A standing axle is needed for a small roller that carries the return run of a conveyor belt.

- Datum: the roller's middle.
- Bearings: two 6001 (12 × 28 × 8), pressed into the roller, with their inward faces at ±55 mm. The roller is 128 long.
- The axle is clamped between two sheet faces 131 mm apart by one M8 bolt at each end. The bolts reach up to 10 mm in.
- The roller must turn freely and never rub on those faces, but its bearings must not be squeezed endways.
- Load: 5 N of belt weight, at 280 rpm. The clamped axle also keeps the two faces apart.
- Wood dust; 200 a year.

With 5 N on it, strength decides nothing. The bearing bore, the end bolts and the endways play set the shape.

The axle is 131 mm long and fills the space between the faces, so tightening the bolts clamps the axle and not the bearings. It is turned from free-cutting steel, since both ends need a bearing seat and a thread.

The seats are 11.98 mm. The inner rings stand still under a steady load, so they may slide on, and only the outer rings need pressing in. The roller does not slide off again: the axle's 15 mm body cannot pass the 12 mm bores. To part them, support the roller and press on one end of the axle with an 11 mm drift, which can follow it through the near bearing; the axle's far shoulder pushes the other bearing out. That force goes through the balls, so renew that bearing. Between the seats the body is 15 mm, with shoulders at ±54.5. That leaves 0.5 mm to each bearing: the roller floats by that much and stops before it uses its 1.5 mm to the end faces.

M8 threads run 16 deep, beyond the bolts' reach, and leave a 2 mm wall under the seat. Inside corners of 0.2 mm clear the rings' edges. The zinc is masked off the seats.

CAD program (CadQuery, mm):

```python
"""Roller axle."""

import cadquery as cq

CORE = {4: 3.3, 5: 4.2, 8: 6.8, 10: 8.5}  # tapping drills
ROLLER_BEARING = (12, 28, 8, 17.1, 0.3)  # 6001
SLIDING = 0.02
SMALL_CORNER_R = 0.2
CORE_BEYOND, DRILL_POINT = 5, 0.3  # a blind thread's core hole past it; a drill's point, by its diameter
BED_W = 140
BED_T = 2.5
WEB_IN = BED_W / 2 - BED_T
TIE_TAP = 16
ROLLER_L = 128
ROLLER_AXLE = 15
ROLLER_FLOAT = 0.5
NIP_T = 2


def blind_thread(d, depth, z):
    """The hole of a blind thread, down from z."""
    core_r, core_end = CORE[d] / 2, z - depth - CORE_BEYOND
    return (
        cq.Workplane("XZ")
        .polyline([
            (0, z),
            (d / 2, z),
            (d / 2, z - depth),
            (core_r, z - depth),
            (core_r, core_end),
            (0, core_end - DRILL_POINT * CORE[d]),
        ])
        .close()
        .revolve(360, (0, 0, 0), (0, 1, 0))
    )


ROLLER_SEAT, ROLLER_AXLE_END = ROLLER_L / 2 - ROLLER_BEARING[2] - 1, WEB_IN - NIP_T
ROLLER_JOURNAL_D = ROLLER_BEARING[0] - SLIDING
ROLLER_SHOULDER = ROLLER_SEAT - ROLLER_FLOAT


def make_roller_axle():
    journal_r, edge = ROLLER_JOURNAL_D / 2, ROLLER_BEARING[4]
    return (
        cq.Workplane("XZ")
        .lineTo(ROLLER_AXLE / 2, 0)
        .lineTo(ROLLER_AXLE / 2, ROLLER_SHOULDER)
        .lineTo(journal_r + SMALL_CORNER_R, ROLLER_SHOULDER)
        .tangentArcPoint((journal_r, ROLLER_SHOULDER + SMALL_CORNER_R), relative=False)
        .lineTo(journal_r, ROLLER_AXLE_END - edge)
        .lineTo(journal_r - edge, ROLLER_AXLE_END)
        .lineTo(0, ROLLER_AXLE_END)
        .close()
        .revolve(360, (0, 0, 0), (0, 1, 0))
        .cut(blind_thread(8, TIE_TAP, ROLLER_AXLE_END))  # M8
        .mirror("XY", union=True)
    )


result = make_roller_axle()
```
